- The arm of a benchtop lab robot hangs on a milled bracket with open screw recesses at finger height. This part covers them, so that hands and cloths meet a smooth face.
- Datum: the middle of the bracket's front face, at the ledge along its foot. The ledge stands 2 mm forward.
- Bracket above the ledge: 42 mm wide, 52.5 mm high; its sides run back into the tower. Its upright front edges are notched 1 x 1 mm.
- Recesses: four, 6 mm across, 16.5 mm to each side, 6 and 43 mm up.
- The arm stands against the bracket's left side, up to 1 mm below the ledge.
- The tower's front passes 9 mm behind the datum as the bracket travels 180 mm up and down.
- A hand may press with 20 N.
- Splashes, soap and 70% alcohol; 5 to 40 °C.
- 400 a year.

Liquid would collect in four open recesses, so one sheet closes them all. It is 304 stainless, which stands alcohol without paint, laser-cut and bent.

The front panel lies flat on the bracket and is bonded there, so no new screw heads appear. Two side wings and a top flap turn the edges away from the fingers. They reach 8 mm back and stay 1 mm off the tower. The wings have 0.25 mm of play on each side of the bracket, and the lower edge stops 0.6 mm above the ledge, clear of the arm.

At 0.91 mm the sheet sits 1.1 mm behind the ledge's front. The inside bend radius is one thickness, and the bracket's notches make room for it. The flap is 40 mm wide and the wings end below it, so no bend runs into another and the corners need no welding.

The flap stands free above the bracket. A 20 N press on its edge gives 20 x 8.5 / 5.5 = 31 MPa, far below yield.

The model, in CadQuery:

```python
"""Shield. The brief's datum lies at (0, 175, 121); the front faces -Y and Z is up."""

import cadquery as cq

SEAM = 0.6
BRACKET_W, BRACKET_Y, BRACKET_Z = 42, (173, 175, 183), (66, 121, 176)
SHIELD_T, SHIELD_PLAY, SHIELD_RELIEF = 0.91, 0.25, 2


def about(middle, size):
    return middle - size / 2, middle + size / 2


def block(x, y, z):
    """Box between the given limits."""
    return (
        cq.Workplane("XY", origin=(x[0], y[0], z[0]))
        .box(x[1] - x[0], y[1] - y[0], z[1] - z[0], centered=False)
    )


side, front, back = (BRACKET_W + SHIELD_T) / 2 + SHIELD_PLAY, BRACKET_Y[1] - SHIELD_T / 2, BRACKET_Y[2]
under, top = BRACKET_Z[1] + SEAM, BRACKET_Z[2] + SHIELD_T / 2
outside, inside = front - SHIELD_T / 2, front + SHIELD_T / 2

# Front with the two sides folded back
height = (under, top - SHIELD_RELIEF)
wrap = (
    block(about(0, 2 * side + SHIELD_T), (outside, back), height)
    .edges("|Z and <Y").fillet(2 * SHIELD_T)
    .cut(
        block(about(0, 2 * side - SHIELD_T), (inside, back), height)
        .edges("|Z and <Y").fillet(SHIELD_T)
    )
)

# Front with the top folded back
width = about(0, BRACKET_W - SHIELD_RELIEF)
hood = (
    block(width, (outside, back), (under, top + SHIELD_T / 2))
    .edges("|X and <Y and >Z").fillet(2 * SHIELD_T)
    .cut(
        block(width, (inside, back), (under, top - SHIELD_T / 2))
        .edges("|X and <Y and >Z").fillet(SHIELD_T)
    )
)

result = wrap.union(hood)
```
